The lower disc of a centrifugal fan wheel carries the blades and fixes the wheel to a motor rotor. Heights are from the disc's underside, positions from the axis.

- Rotor core: 89.6 h6 diameter, steel, from 10 to 32. Below it, from 6 to 10, is an aluminium lip that can be punched outward at three places to lock the wheel.
- Blades: eleven, equally spaced, out to radius 77.5. Each has two tabs, 3.5 × 0.6, which go down through the disc and are folded under it. For the first blade they are at (71.9, −10.9), lying at 58.3° to x, and (49.1, −32.2), at 28.0°.
- Fixed flange: 6 below the underside.

It transmits 0.25 N m at starting, runs at up to 3,600 rpm and may reach 90 °C on the rotor. Oil mist and washing are normal. 20,000 a year.

I draw disc and collar from one piece of 0.6 stainless 304, which stands oil and washing without paint.

The collar is 31.5 high and grips 21.5 of the core. Its bore is 89.5, with all scatter to the tight side, so it is at least 0.08 tight. At 90 °C stainless outgrows the core by about 0.03 and leaves 0.05. That is 108 MPa of hoop stress and 1.4 MPa on the seat: nearly 40 N m at a friction of 0.1, against 0.25.

Three 3 mm windows at height 8 face the middle of the lip, for locking. They sit above the bend, which has an inside radius of 5.4, nine times the sheet, to draw without tearing.

The 22 slots are 4.2 × 0.9, so that all tabs drop in together. They are pierced after drawing, which would otherwise pull them out of place. The folded tabs stay 5.4 above the level of the flange.

The part in CadQuery (millimetres):

```python
"""Back plate."""

from math import acos, degrees, hypot
import cadquery as cq

WHEEL_Z = 20  # over the mounting face
WHEEL_R = 77.5
SHEET = 0.6
COLLAR_H = 31.5
COLLAR_BEND = 6
BLADES = 11
BLADE_R = 60
OUTLET_ANGLE = 20
TAB_SLOT_L = 4.2
TAB_SLOT_W = 0.9
PLATE_TABS = (73, 59)  # wide apart, to carry the leading edge at speed


def turn(angle):
    return cq.Location((0, 0, 0), (0, 0, 1), angle)


BLADE_AXIS = cq.Location((WHEEL_R, 0, 0)) * turn(-OUTLET_ANGLE) * cq.Location((-BLADE_R, 0, 0))
STACK_Z = 30
ROTOR_R = 44.75
LIP_H = 4
STAKES = 3
WINDOW_D = 3
WINDOW_Z = STACK_Z - WHEEL_Z - LIP_H / 2


def along_blade(r):
    """The length of blade from its trailing edge to the wheel's radius r."""
    c = hypot(*BLADE_AXIS.toTuple()[0])
    start, end = (acos((x**2 - c**2 - BLADE_R**2) / (2 * c * BLADE_R)) for x in (WHEEL_R, r))
    return BLADE_R * (end - start)


def tab_places(circles):
    return [
        BLADE_AXIS * turn(-degrees(along_blade(r) / BLADE_R)) * cq.Location((BLADE_R - SHEET / 2, 0, 0))
        for r in circles
    ]


def slot_places(circles):
    return [turn(360 * k / BLADES) * tab for k in range(BLADES) for tab in tab_places(circles)]


# Rim, bend and collar
inner_bend = COLLAR_BEND - SHEET
plate = (
    cq.Workplane("XZ")
    .moveTo(WHEEL_R, 0)
    .lineTo(ROTOR_R + COLLAR_BEND, 0)
    .tangentArcPoint((-COLLAR_BEND, COLLAR_BEND))
    .lineTo(ROTOR_R, COLLAR_H)
    .lineTo(ROTOR_R + SHEET, COLLAR_H)
    .lineTo(ROTOR_R + SHEET, COLLAR_BEND)
    .tangentArcPoint((inner_bend, -inner_bend))
    .lineTo(WHEEL_R, SHEET)
    .close()
    .revolve(360, (0, 0, 0), (0, 1, 0))
)

# Tab slots
slots = (
    cq.Workplane("XY")
    .pushPoints(slot_places(PLATE_TABS))
    .slot2D(TAB_SLOT_L, TAB_SLOT_W, 90)
    .extrude(SHEET)
)
plate = plate.cut(slots)

# Windows through the collar
window = (
    cq.Workplane("YZ", origin=(ROTOR_R, 0, WINDOW_Z))
    .circle(WINDOW_D / 2)
    .extrude(2 * SHEET, both=True)
)
for k in range(STAKES):
    plate = plate.cut(window.rotate((0, 0, 0), (0, 0, 1), 360 * k / STAKES))

result = plate
```
